Two tubes hang from a burette's valve block into the reagent bottle: one draws liquid up, the other returns it. Each needs a nipple, so 4,000 a year of a single design.

Measure from the block's underside. Each port is threaded M6 to 16 mm deep. In the intake port a 5 mm core hole goes on to a flat floor at 17.5 mm, where a 2.5 mm passage begins, and an O-ring 3 x 1 lies on that floor. Air leaking in there would end up in the measured volume. The return port has no O-ring.

The tubes have a 3.5 mm bore and 5 mm outside diameter, and are pushed on warm from below. The two ports are 9.55 mm apart, and a 2 mm air vent lies 6 mm from the intake's axis and must stay open.

Flow is up to 3.6 mL/s, pressure 0.5 bar at most. Expect strong acids, alkali, iodine, bleach, ethanol and steam at 121 °C.

One piece has to screw in, seal at the far end of a deep port and hold a tube. I turn it from ETFE rod and mill the hexagon. ETFE bears these liquids and steam, and is stiffer than PTFE, which helps a slim thread and barb.

The head stops on the block's underside. From there the stem reaches 16.7 mm into the port, so the O-ring is squeezed from 1 mm to 17.5 - 16.7 = 0.8 mm once the head sits. The stop is a soft one: the block is PTFE, which yields at about 10 MPa, and the hexagon bears on only 14 mm² of it round the thread, so some 140 N would sink the head. Tighten the nipple lightly, and stop when the head sits. The nose is 4.6 mm across and passes through the 5 mm core hole. A relief 1.5 mm long lets the M6 thread run out before the head.

The head is a 7 mm hexagon with its corners turned to 8 mm. That leaves 1.5 mm between the two nipples and 1 mm to the vent.

The barb is 8 mm long with a 3.9 mm crest, which stretches the tube's bore by 11%. Behind the crest it is 3.6 mm. The 2.2 mm bore leaves 0.7 mm of wall there and carries 3.6 mL/s at about 1 m/s.

CAD program (OpenSCAD, mm):

```openscad
// Nipple, the way up it hangs. z = 0 is the head's lower face, where the barb begins; the block's underside is at z = 4.

$fn = 96;

STUD_D = 6;
STUD_L = 14;
STUD_RELIEF = 1.5;
CORE_DEPTH = 17.5;
STUD = [
    [STUD_D / 2 - 0.7, 0],
    [STUD_D / 2 - 0.7, STUD_RELIEF],
    [STUD_D / 2, STUD_RELIEF],
    [STUD_D / 2, STUD_L - 0.7],
    [STUD_D / 2 - 0.7, STUD_L]
];
BARB_L = 8;
BARB_CONE = 3;
BARB_H = 0.2;
NIPPLE_R = 4;
NIPPLE_AF = 7;
NIPPLE_HEAD = 4;
NIPPLE_BORE = 2.2;
NIPPLE_SEAL = 0.8;  // the nose squeezes O-ring 3 x 1 on the port's floor
DIP_BORE = 3.5;
eps = 0.01;

// A solid piece with this outside, from (r, z) points.
module rod(points) {
    rotate_extrude()
        polygon(concat(
            [[0, points[0][1]]],
            points,
            [[0, points[len(points) - 1][1]]]
        ));
}

// The spigot for a tube of this bore, from its point to its shoulder.
function barb(bore) = [
    [bore / 2 - 0.1, -BARB_L],
    [bore / 2 + BARB_H, BARB_CONE - BARB_L],
    [bore / 2 + 0.05, BARB_CONE - BARB_L],
    [bore / 2 + 0.05, 0]
];

NIPPLE_TOP = NIPPLE_HEAD + CORE_DEPTH - NIPPLE_SEAL;
NIPPLE_OUT = concat(
    barb(DIP_BORE),
    [[NIPPLE_R, 0], [NIPPLE_R, NIPPLE_HEAD]],
    [for (p = STUD) [p[0], NIPPLE_HEAD + p[1]]],
    [[STUD[len(STUD) - 1][0], NIPPLE_TOP]]
);

module nipple() {
    difference() {
        intersection() {
            rod(NIPPLE_OUT);
            // hexagon across flats
            linear_extrude(height = 2 * (NIPPLE_TOP + eps), center = true)
                circle(r = NIPPLE_AF / 2 / cos(30), $fn = 6);
        }
        translate([0, 0, -BARB_L - eps])
            cylinder(r = NIPPLE_BORE / 2, h = BARB_L + NIPPLE_TOP + 2 * eps);
    }
}

nipple();
```
